A mopping robot's water tank feeds its cloth by gravity at about 2 ml a minute, and the same volume of air has to get in. Design the stopper for the air opening.

- The opening is a round bore of 4.0 with a small lead-in, in the underside of the tank's tail. It continues upward as a pipe that ends above the water.
- Round it is a recess 3 deep. From the bore's axis it is free 5.6 to the front and 4.6 to the rear, and 8.1 to each side. Only a rib on each side, level with the axis, 1.2 thick and 2 deep, comes to 4.6 from it.
- The floor is 8.5 below the bore's mouth, and nothing may hang out of the recess.
- When the tank is carried tilted, water should only seep out, not pour.
- It must stay in by itself and come out by hand for rinsing.
- 50,000 a year.

The stopper holds itself by squeeze, so it is silicone, pressed in a shut mould. Silicone keeps its spring when wet for years.

The shank is 4.6 across in the 4.0 bore and 3 long. That 0.6 of squeeze seals and grips without any barb.

A hole of 0.9 runs through the head and widens to 2.6 in the shank. In its narrow part the speed for 2 ml of air a minute is 33 mm³/s / 0.64 mm² = 52 mm/s, so it hardly slows the water's outflow, yet a tilted tank can only weep through it. A finer hole would clog sooner with lime and dust.

In the shank, a hole of 0.9 does not keep its width. The squeeze takes π/4 × (4.6² - 4.0²) = 4.1 mm² from the shank's section, and such a hole has only 0.64 mm² to give. Silicone keeps its volume, so the hole shrinks to about 0.5 if the shank can lengthen freely, and shuts if the bore's grip prevents that; then the cloth runs dry. So the hole is 2.6 wide through the whole shank, and 0.9 only in the head, which is not squeezed. Even if the shank cannot lengthen, √(2.6² - 4.6² + 4.0²) = 1.3 then stays open in it, and its wall of 1.0 still seals and grips.

The head is 2 thick, so it stays 1 mm inside the recess and off the floor. It is 7 wide, with 1.1 free to the rib on each side, and a narrower tongue of 4.6 reaches to the rear, behind the ribs, with 5.8 free on each side of it for a fingernail. The mould parts at the head's rim, where a flash line does no harm to the seal.

CAD program (FreeCAD, mm):

```python
"""Bleed plug. Its fine hole lets air in as the wicks draw the water out."""

import FreeCAD as App
import Part
from FreeCAD import Vector


def pad(w, h, r, at, z0, z1):
    """A block from z0 up to z1, centred on at, with its upright edges rounded."""
    block = Part.makeBox(w, h, z1 - z0, Vector(at[0] - w / 2, at[1] - h / 2, z0))
    return block.makeFillet(r, [e for e in block.Edges if e.BoundBox.ZLength > (z1 - z0) / 2])


def disc(radius, z0, z1):
    return Part.makeCylinder(radius, z1 - z0, Vector(0, 0, z0))


p = pad(7, 7.5, 3, (0, -0.8), -2, 0).fuse(pad(4.6, 5, 1, (0, 2), -2, 0)).removeSplitter()
p = p.fuse(disc(2.3, 0, 3)).removeSplitter()
p = p.cut(disc(0.45, -2, 3))
p = p.cut(disc(1.3, 0, 3))  # wider in the shank, so that the bore's squeeze doesn't shut it

result = p
Part.show(result)
```
